A robotic mower may run only with its key in place and turned on; taken out, the key disables it. It sits under the tail, on a flat face that looks down. Heights are from that face, away from the chassis.

- Seat: a hole 6.3 mm across and 4.9 mm deep, with a rubber ring (5.8 mm bore, 1.5 mm cord) in a recess at its mouth, 8.4 mm across and 1.9 mm deep.
- Keeper: a post 5.5 mm across, 16.2 mm from the hole's axis, with a washer 9 mm across whose near side is at 2.7 mm.
- A reed switch stands behind the face, 8.5 mm from the axis and, seen from below, 90 degrees counter-clockwise from the keeper. It needs a 6 × 2 mm magnet close by to switch on.
- A quarter turn leads from on, where the key is locked in, to off, where it pulls out. Both ends need a stop.
- A wheel passes 37 mm below the face.
- Wet, muddy fingers. 50,000 a year.

Turning has to do three jobs: move the magnet, lock the key and stop at both ends. One nylon moulding does them all.

A disc of 13 mm radius and 2.5 mm thickness slips under the keeper's washer, which overlaps it by 1.3 mm with 0.2 mm of play. A round notch in the rim comes to the keeper after the quarter turn and lets the key out. The magnet sits 7.3 mm from the axis on the notch's side. Turned on, it lies 1.2 mm off the switch's axis; turned off, 11 mm.

Two lugs end the turn. The one 2.4 mm high passes under the washer and meets the post; the other, 3.4 mm high, meets the washer's edge.

The spigot, 6.1 mm across, squeezes the rubber ring by about a fifth, which keeps the key from turning by vibration. The grip is a bar 19 mm long that stands to 16 mm, tall enough for wet fingers and far above the wheel.

The model, in CadQuery:

```python
"""Safety key. Turned on, its magnet faces the reed switch and the washer keeps its rim; turned off, its notch lets it out"""

import cadquery as cq

KEY_REACH = 16.2
KEY_MAGNET = (0, -7.3)
KEY_GRIP = 16


def pad(width, depth, radius, z0, z1, draft=0):
    """A rounded rectangle raised from z0 to z1, narrowing by the draft."""
    profile = cq.Sketch().rect(width, depth).vertices().fillet(radius)
    return cq.Workplane("XY", origin=(0, 0, z0)).placeSketch(profile).extrude(z1 - z0, taper=draft)


def peg(d, z0, z1, x=0, y=0, draft=0.7):
    """A round of diameter d at z0, narrowing by the draft toward z1."""
    return cq.Workplane("XY", origin=(x, y, z0)).circle(d / 2).extrude(z1 - z0, taper=draft)


def rod(d, z0, z1, x=0, y=0):
    return peg(d, z0, z1, x, y, 0)


def lug(angle, high):
    return pad(8, 4, 1.99, 0, high).translate((12.5, 0, 0)).rotate((0, 0, 0), (0, 0, 1), angle)


result = (
    cq.Workplane("XZ")
    .polyline([(0, -4.5), (2.5, -4.5), (3, -4), (3.05, 0), (13, 0), (13, 2.5), (10.5, 2.5), (10, 3.6), (0, 3.6)])
    .close()
    .revolve(360, (0, 0, 0), (0, 1, 0))
    .cut(rod(9.4, 0, 3.6, 0, -KEY_REACH))
    .union(lug(163.4, 2.4))
    .union(lug(293.6, 3.4))
    .union(pad(3.2, 19, 1.5, 3, KEY_GRIP, 1.5))
    .cut(rod(6.15, 0, 2, *KEY_MAGNET))
    .cut(peg(2.6, -4.5, 1))
)
```
